An actuator without sensors finds home by drawing its rod back until a ring on the tip meets the guide sleeve. This note is about that ring.

It goes round the tip's M11 x 1 outside thread, which is 7.9 mm long. Its rear face must stand 0.3 mm behind the end of that thread, otherwise the tip itself would land first. The sleeve's front face is metal from 15 to 28 mm across, with a plastic bush inside that, flush with it. The ring must land on the metal.

A fitter sets it by hand, nudges it with a 2 mm rod, and then fixes it so that thousands of soft knocks don't shift it. Homing presses it with up to 470 N, and a stall at full current with 1,440 N. A cam track passes 21.5 mm ahead of the sleeve at home. Yearly need: 1,000.

The ring has to reach past the 15 mm bush, so it is 19 across. With its chamfers it meets about 89 mm² of the sleeve's metal: 5 MPa when homing and 16 in a stall. Aluminium 6061-T6 is strong enough for that, and black anodising guards it from wear.

It is 5.7 long. With 0.3 standing out behind, 5.4 of that lie on the tip's thread, and there is room left in front for the cam track.

A diamond knurl, 0.35 deep, gives fingers a grip. Four radial holes lie a quarter turn apart at half length. Three are 2.05 across for the 2 mm rod. The fourth is tapped M2.5 for a set screw, which bears on the thread and fixes the setting. The ring is turned, knurled and tapped from bar, then drilled in a jig.

The model, in build123d:

```python
"""Stop ring. With three tommy holes and a tapped one for its set screw."""

from build123d import *

LEAD_IN = 0.3
TAP_DRILL = {2.5: 2.05, 3: 2.5, 4: 3.3, 5: 4.2, 6: 5}
CLEVIS_THREAD_D = 11
RING_D = 19
RING_L = 5.7
SET_SCREW_D = 2.5
KNURL_TEETH, KNURL_DEPTH, KNURL_ANGLE = 48, 0.35, 30
UP = (Align.CENTER, Align.CENTER, Align.MIN)


def ring(outside, bore, length):
    with BuildPart() as plain:
        Cylinder(outside / 2, length, align=UP)
        Cylinder(bore / 2, length, align=UP, mode=Mode.SUBTRACT)
    return plain.part


with BuildPart() as stop:
    add(ring(RING_D, CLEVIS_THREAD_D, RING_L))
    chamfer(stop.edges().filter_by(GeomType.CIRCLE), LEAD_IN)
    # diamond knurl
    for hand in (1, -1):
        with Locations((0, 0, RING_L / 2)), PolarLocations(RING_D / 2 - KNURL_DEPTH, KNURL_TEETH, start_angle=hand), Locations(Rot(hand * KNURL_ANGLE, 0, -45)):
            Box(2 * KNURL_DEPTH, 2 * KNURL_DEPTH, 1.3 * RING_L, align=(Align.MIN, Align.MIN, Align.CENTER), mode=Mode.SUBTRACT)
    for k in range(4):
        with Locations(Pos(0, 0, RING_L / 2) * Rot(0, 0, k * 90) * Rot(0, 90, 0)):
            Cylinder((SET_SCREW_D if k == 2 else TAP_DRILL[SET_SCREW_D]) / 2, RING_D, align=UP, mode=Mode.SUBTRACT)

result = stop.part
```
